Design the body that joins a motor's two end caps and holds its stator; 3,000 are needed a year. Measured from the rear end face, the rear cap's spigot is 81.4 mm across and 3 mm long, the front cap's is 80 mm across and 9 mm long, and the caps' shoulders stand 111.5 mm apart. The stator stack is 80.9 mm across and 85 mm long, goes in from the rear, and must stop with its front face at 92.5 mm. Both spigots and the stack must share one axis within a few hundredths of a millimetre, because the rotor runs with a 0.1 mm gap. Four screws squeeze the body with up to 3 kN each, and the stack reacts 4 N·m. Mounting screw heads at the front leave a free circle of 89 mm; the air is dry.

Concentric seats decide this part, so I start from drawn steel tube and bore both registers and the stack's seat in one chucking. The outside is 85 mm, inside the 89 mm circle.

The bores step down from the rear: 81.4 mm for 4 mm, then 81 mm for the stack, then 80 mm. The stack therefore passes the rear register without touching it and stops on a shoulder at 92.5 mm. The 0.05 mm gap round the stack takes adhesive. It also lets the stack lie 0.05 mm off the axis, half of the rotor's gap, so the stack's bore must be ground true to both registers once the adhesive has cured. Over 85 mm of length, 4 N·m loads the bond by less than 0.01 MPa. A relief 2 mm long and 0.3 mm deep at the shoulder catches the adhesive pushed ahead, so the stack seats on metal.

The wall is 1.7 mm at its thinnest. The rear end face, between its chamfers, has 262 mm², so 12 kN gives 46 MPa. Lead-in chamfers of 0.5 mm guide the spigots. The outside is painted.

CAD program (build123d, mm):

```python
"""Shell. Steel tube; z = 0 at its rear end. Names that end in _Z are heights over the floor that the motor stands on. The relief at the stack's shoulder catches the adhesive that the stack pushes ahead."""

from build123d import *

FACE_Z = 165                                    # mounting face
SEAM_Z = 48.5                                   # shell on rear cap
BODY_D = 85
FLANGE_T = 5
LEAD_IN = 0.5                                   # chamfer on the bores
STACK_Z, SHEETS, SHEET_T = 56, 170, 0.5
STACK_L = SHEETS * SHEET_T
STACK_D = 81
SHELL_L = FACE_Z - FLANGE_T - SEAM_Z
SHELL_STEP = STACK_Z + STACK_L - SEAM_Z         # the shoulder that the stack stops on
FRONT_BORE, REAR_BORE, REAR_BORE_L = 80, 81.4, 4        # the caps' registers, a transition fit; stack and adhesive pass clear of the rear one
RELIEF_L, RELIEF_DEPTH = 2, 0.3


def outline(corners, plane=Plane.XZ):
    """A sketch through corners (u, v) or (u, v, radius); on XZ it is a half section to revolve."""
    with BuildSketch() as sketch:
        with BuildLine():
            Polyline([c[:2] for c in corners], close=True)
        make_face()
        for u, v, radius in (c for c in corners if len(c) == 3):
            fillet(sketch.vertices().sort_by_distance((u, v, 0))[0], radius)
    return plane * sketch.sketch


out, rear, seat, front = BODY_D / 2, REAR_BORE / 2, STACK_D / 2, FRONT_BORE / 2
with BuildPart() as shell:
    revolve(outline([(rear + LEAD_IN, 0), (out - 0.3, 0), (out, 0.3), (out, SHELL_L - 0.3), (out - 0.3, SHELL_L), (front + LEAD_IN, SHELL_L),
                     (front, SHELL_L - LEAD_IN), (front, SHELL_STEP), (seat + RELIEF_DEPTH, SHELL_STEP), (seat + RELIEF_DEPTH, SHELL_STEP - RELIEF_L),
                     (seat, SHELL_STEP - RELIEF_L), (seat, REAR_BORE_L + 2 * LEAD_IN), (rear, REAR_BORE_L), (rear, LEAD_IN)]))

result = shell.part
```
